This part carries a press brake punch under the ram and supports its clamp: 150 kN over 150 mm of width, along a line 7 mm behind the tang's back face. With heights from the punch shoulder, sides from mid width and depths back from that face, it meets a wedge 27 mm deep on top (slope 1:75, falling to the right, 81.24 mm high at the middle); a front plate from 32 mm up, with 6 mm m6 dowels at ±64, height 55, and M8 threads for 30 mm screws at ±45, height 65; three M10 pivot screws with 12 mm shoulders at 0 and ±48, height 45; and, at 0, height 65, 20 mm disc springs pushing back with up to 4.9 kN on two M24 × 1 plugs, each 4.5 mm thick, the first starting 17.4 mm deep. We need 1,500 a year for oily workshops.

The punch load comes first. I centre a 14 mm tongue on the load line, so it sees 150,000 / (14 × 150) = 71 N/mm² without bending. It is 34 mm high, with a 3 mm radius where it meets the full section.

Above it the body is 27 mm thick, as deep as the wedge. That also hides both plugs, whose rear face lies 26.4 mm deep. The spring bore is 23 mm right through, which clears the discs and is the tapping size for M24 × 1; the thread runs 14 mm in from the back, so the plugs can be advanced. Counterbores 15 mm wide and 9 mm deep sink the M8 heads. The dowel holes are 5.985 mm, for a press fit.

I mill it from 42CrMo4 bar, pre-hardened to 280 to 320 HB, in two set-ups. The tang face, shoulder face and slope are then ground, and the part is blackened.

CAD program (FreeCAD, mm):

```python
"""Body. x runs right from mid width, y up from the punch's shoulder, z forward from the rear face.
The tang's back face lies at z = BODY_T, so a depth in the brief is BODY_T - z."""

import FreeCAD as App
import Part
from FreeCAD import Vector

WIDTH = 150
HEIGHT = 100  # from the punch's shoulder to the ram
BEND_LINE = 7
BODY_T = 27
TONGUE_T = 2 * BEND_LINE
TONGUE_H, TONGUE_ROOT_R = 34, 3
BODY_SCREW_PITCH, BODY_SCREW_Y = 90, 65
BODY_SCREWS = [(k * BODY_SCREW_PITCH, BODY_SCREW_Y) for k in (-0.5, 0.5)]
BODY_SCREW_BORE_D, BODY_SCREW_BORE_DEPTH = 15, 9
DOWEL_PITCH = 128
DOWEL_Y = 55
DOWEL_D = 6
DOWELS = [(k * DOWEL_PITCH, DOWEL_Y) for k in (-0.5, 0.5)]
DOWEL_TIGHT_D = DOWEL_D - 0.015
M8_CLEAR = 9
M10 = 10
M24 = 24
M24_CORE = 23
WEDGE_H = 20  # at the thick end
WEDGE_L, WEDGE_SLOPE = 180, 1 / 75
TICK_FIRST = 72
WEDGE_ZERO = WIDTH / 2 - TICK_FIRST  # the wedge's middle lies this far right of mid width when the ram is at HEIGHT
CAM_Y = 65
PIVOT_PITCH, PIVOT_Y = 48, 45
PIVOTS = [(k * PIVOT_PITCH, PIVOT_Y) for k in (-1, 0, 1)]
PLUG_THREAD_DEPTH = 14


def wedge_height(x):
    """The wedge's height at x from its middle."""
    return WEDGE_H - (WEDGE_L / 2 - x) * WEDGE_SLOPE


def body_top(x):
    return HEIGHT - wedge_height(x - WEDGE_ZERO)


def bore(x, y, d, depth=BODY_T):
    """A cylinder up from the back face."""
    return Part.makeCylinder(d / 2, depth, Vector(x, y, 0))


HALF = WIDTH / 2
BODY_OUTLINE = [(-HALF, 0), (HALF, 0), (HALF, body_top(HALF)), (-HALF, body_top(-HALF))]

points = [Vector(x, y, 0) for x, y in BODY_OUTLINE]
body = Part.Face(Part.makePolygon(points + points[:1])).extrude(Vector(0, 0, BODY_T))

# the step behind the tongue
step_t = BODY_T - TONGUE_T
step = Part.makeBox(WIDTH, TONGUE_H, step_t, Vector(-HALF, 0, 0))
root = [
    e for e in step.Edges
    if abs(e.CenterOfMass.y - TONGUE_H) < 0.01 and abs(e.CenterOfMass.z - step_t) < 0.01
]
body = body.cut(step.makeFillet(TONGUE_ROOT_R, root))

holes = [bore(x, y, M10) for x, y in PIVOTS]
holes += [bore(x, y, DOWEL_TIGHT_D) for x, y in DOWELS]
# for the disc springs and their plugs
holes += [bore(0, CAM_Y, M24_CORE), bore(0, CAM_Y, M24, PLUG_THREAD_DEPTH)]
for x, y in BODY_SCREWS:
    holes += [bore(x, y, M8_CLEAR), bore(x, y, BODY_SCREW_BORE_D, BODY_SCREW_BORE_DEPTH)]
for hole in holes:
    body = body.cut(hole)

result = body.removeSplitter()
Part.show(result)
```
